- Purpose: brings a slow joint's true angle out through its fast hollow motor shaft, to a sensor behind the motor.
- Datum: z along the joint axis, toward the sensor.
- Output hub: has solid metal on the axis from z = −3.5 to 24.5. It will be reamed to suit the rod, which is bonded in. The hole must not go through.
- Motor shaft: steel, z 32 to 83.5, bore 5.3 mm, turning at up to 3,120 rpm. The rod must not touch it.
- Polymer bush in the shaft's end: bore about 4.07 mm, z 78.25 to 84.25 with its flange.
- Magnet holder: for a 4 mm shaft; takes the rod from z = 84.5 up to its seat at z = 87.5. The field must not be disturbed.
- Load: only the bush's friction. Gear grease is present.
- 400 a year.

The rod needs to be straight, smooth and non-magnetic; strength hardly matters. Drawn brass rod has all that as bought. It is only faced to length and chamfered, and a steel rod would lead the magnet's field away down the axis.

At 4 mm it fits the holder and bush directly, and leaves (5.3 − 4) / 2 = 0.65 mm to the spinning shaft.

The lower end stands at z = 6.5. That gives 18 mm of bond in the hub and keeps 10 mm of the hub's depth below the rod, so the hole stays blind. The upper end at z = 87.5 meets the magnet's seat, 4 mm beyond the steel shaft. The rod is therefore 81 mm long.

Chamfers of 0.5 mm lead it into the hub, the bush and the holder without scraping off adhesive or polymer.

The model, in build123d:

```python
"""Encoder rod."""

from math import radians, tan
from build123d import *

LEAD_IN = 0.5
ROD_D = 4
ROD_Z = (6.5, 87.5)
PITCH = {3: 0.5, 4: 0.7, 5: 0.8, 6: 1, 8: 1.25}
DRILL_POINT = 140


def pilot_of(h):
    """Diameter and full depth of the drilled hole under a tapped, reamed or plain one."""
    if h.kind == "tap":
        return h.d - PITCH[h.d], h.depth + 2 * PITCH[h.d]
    return (round(h.d - 0.2, 1), h.depth + 0.8) if h.kind == "ream" else (h.d, h.depth)


def half_section(points):
    with BuildSketch(Plane.XZ) as section:
        with BuildLine():
            Polyline(*points, close=True)
        make_face()
    return section.sketch


def stepped(outside, inside=(), edge=LEAD_IN):
    """The (r, z) outline of a turned piece from its steps (d, from, to), with every outer corner chamfered."""
    corners = [(d / 2, z) for d, *ends in outside for z in ends]
    corners += [(d / 2, z) for d, *ends in inside for z in ends][::-1] or [(0, outside[-1][2]), (0, outside[0][1])]
    points = []
    for k, corner in enumerate(corners):
        here = Vector(corner)
        back, ahead = Vector(corners[k - 1]) - here, Vector(corners[(k + 1) % len(corners)]) - here
        size = min(edge, 0.3 * back.length, 0.3 * ahead.length)
        chamfered = size and here.X and ahead.cross(back).Z > 0
        points += [tuple(here + way.normalized() * size)[:2] for way in (back, ahead)] if chamfered else [corner]
    return points


def cut_holes(holes):
    for h in holes:
        r, (step_d, top) = h.d / 2, h.step or (0, 0)
        mouth = h.sink / 2 or r + {"bore": LEAD_IN, "ream": 0.3}.get(h.kind, 0)
        points = [(0, 0), *([(step_d / 2, 0), (step_d / 2, -top)] if h.step else []), (mouth, -top), *([(r, r - mouth - top)] if mouth > r else []), (r, -h.depth)]
        if h.blind and h.kind != "bore":
            d, depth = pilot_of(h)
            points += [(d / 2, -h.depth), (d / 2, -depth)] * (h.kind != "drill") + [(0, -depth - d / 2 / tan(radians(DRILL_POINT / 2)))]
        else:
            points += [(0, -h.depth)]
        tool = Solid.revolve(half_section(points).face(), 360, Axis.Z)
        with Locations(*[Plane(p, z_dir=h.up) for p in h.at]):
            add(tool, mode=Mode.SUBTRACT)


outline = stepped([(ROD_D, *ROD_Z)])
holes = ()

with BuildPart() as piece:
    revolve(half_section(outline), Axis.Z)
    cut_holes(holes)

result = piece.part
```
